- Insulates the plain end of one stator tooth and guides the wire wound round it. Winding at about 115 °C, on 200 V.
- Datum: the stack's end face and the motor's axis, y along the tooth.
- The tooth is 7 mm wide, from y = 24.3 to 32.5. Teeth stand every 30°.
- Two places for locating in the yoke at x = ±1.8, y = 34.4: a 1.2 mm hole and a slot 1.5 x 1.2 mm.
- Wire 0.82 mm thick, in three layers at the tooth's inner end and five at its outer end.
- Film liners 0.2 mm thick run along both tooth sides and stand 2 mm past the stack; they must lap this part.
- The rotor turns in a 46 mm bore.
- Potting resin ends 5.7 mm off the stack near the bore and 8 mm off it beyond y = 27.
- 720,000 a year.

Wire pulled round a sheared steel corner would lose its enamel, so the cap puts a rounded bridge over the tooth's end. The bridge is exactly 7 mm wide. The liners therefore run on from tooth to cap without a step and lap its straight sides by 2 mm. Its upper edges have a 0.7 mm radius.

Two walls keep the turns in place. Three layers reach 4.9 mm off the stack and five reach 6.4 mm, so the inner wall is 5.1 mm high and the outer 7.5 mm. Both stay under the resin.

PBT-GF30 V0 takes the winding's heat. The bridge is cored from below to leave 1.1 mm, the same as the walls, so it cools evenly. The mould parts at the face on the stack, with 1° of draft on the walls.

Two pegs, 1.2 mm thick and 2 mm long, hold the cap during winding. The slot takes up any error in their spacing.

The model, in CadQuery:

```python
"""Front insulator. End cap of one tooth. It stands on the stack's end face, flush with the slot, so that the liners lap it. Its pegs reach into the yoke."""

import math
import cadquery as cq

MOULD_DRAFT = 1
TOOTH_W = 7
NECK_AT = 24.3
YOKE_AT = 32.5
PEG_AT, PEG_D, PEG_L = (1.8, 34.4), 1.2, 2  # pegs of the insulators
LINER_LAP = 2
CAP_WALL, BRIDGE_R = 1.1, 0.7
BRIDGE_H = LINER_LAP + BRIDGE_R
INNER_WALL = (11, CAP_WALL, 5.1)  # width, thickness, height
OUTER_WALL = (7.6, CAP_WALL, 7.5)
CAP_BASE = (15.6, 3.2, CAP_WALL)


def tan(degrees):
    return math.tan(math.radians(degrees))


def mirrored(point):
    return (-point[0], point[1])


def pegs(places, d, length, angle):
    """Round pegs, d across at their start, that narrow downwards by the draft angle."""
    tip = d - 2 * length * tan(angle)
    peg = cq.Solid.makeCone(d / 2, tip / 2, length, cq.Vector(0, 0, 0), cq.Vector(0, 0, -1))
    return cq.Workplane("XY").pushPoints(places).eachpoint(lambda loc: peg.moved(loc))


cap = (
    cq.Workplane("XZ", origin=(0, NECK_AT - CAP_WALL / 2, 0))
    .center(0, BRIDGE_H / 2)
    .rect(TOOTH_W, BRIDGE_H)
    .extrude(-(YOKE_AT - NECK_AT + CAP_WALL))
    .edges("|Y")
    .edges(">Z")
    .fillet(BRIDGE_R)
)
for (width, thick, high), at in ((INNER_WALL, NECK_AT - CAP_WALL), (OUTER_WALL, YOKE_AT), (CAP_BASE, YOKE_AT)):
    wall = (
        cq.Workplane("XY")
        .center(0, at + thick / 2)
        .rect(width, thick)
        .extrude(high, taper=MOULD_DRAFT)
    )
    cap = cap.union(wall)

core = (
    cq.Workplane("XY")
    .center(0, (NECK_AT + YOKE_AT) / 2)
    .rect(TOOTH_W - 2 * CAP_WALL, YOKE_AT - NECK_AT)
    .extrude(BRIDGE_H - CAP_WALL, taper=MOULD_DRAFT)
)
cap = cap.cut(core)  # cored for even walls
cap = cap.union(pegs([PEG_AT, mirrored(PEG_AT)], PEG_D, PEG_L, MOULD_DRAFT))

result = cap
```
